The leads of a robot's wrist motors leave the hollow aluminium forearm through a 70 mm hand hole, and something has to close that hole round them. The hole sits in a round as-cast face 104 mm across, with four M5 threads on an 86 mm circle, at 45° to the forearm's length, and a rubber gasket 2 mm thick goes on it. The leads pass in a split cable gland with an M32x1.5 thread 9 mm long and a 36 mm hexagon, and go on toward the wrist. The air outside is dusty. The only load is a tug on the leads, and 300 a year are wanted.

A flat disc does this. It is 100 mm across, inside the cast face, with four 5.5 mm holes to match the threads.

The gland screws straight into the plate, so no nut has to be held inside the tube. That sets the thickness: 5 mm gives a little over three turns of the 1.5 mm pitch, enough for a gland that only holds leads. The gland's thread reaches past plate and gasket into the open hole.

The gland sits 13 mm off centre, toward the wrist, where the leads are going. Its hexagon still clears the nearest screw heads by about 10 mm.

Aluminium 5052 matches the forearm, so the two don't corrode each other. The disc is laser-cut, tumbled to take off the edges, tapped and painted. The gasket makes up for the unmachined face, so the plate needs no machined face of its own.

The model, in CadQuery:

```python
"""Gland plate."""

import cadquery as cq

CLEARANCE = {3: 3.4, 4: 4.5, 5: 5.5, 6: 6.6, 8: 9, 10: 11, 12: 13.5, 16: 17.5, 20: 22}  # ISO 273

GLAND_PLATE_D, GLAND_PLATE_THICKNESS, GLAND_OFFSET = 100, 5, -13
GLAND_PLATE_BOLT_CIRCLE, GLAND_PLATE_BOLT_M, GLAND_PLATE_BOLT_COUNT = 86, 5, 4
GLAND_THREAD = 32

result = (
    cq.Workplane("XY")
    .circle(GLAND_PLATE_D / 2)
    .extrude(GLAND_PLATE_THICKNESS)
    .faces(">Z")
    .workplane(origin=(0, 0, GLAND_PLATE_THICKNESS))
    .polarArray(GLAND_PLATE_BOLT_CIRCLE / 2, 180 / GLAND_PLATE_BOLT_COUNT, 360, GLAND_PLATE_BOLT_COUNT)
    .hole(CLEARANCE[GLAND_PLATE_BOLT_M])
    .faces(">Z")
    .workplane(origin=(0, 0, GLAND_PLATE_THICKNESS))
    .pushPoints([(GLAND_OFFSET, 0)])
    .hole(GLAND_THREAD)
)
```
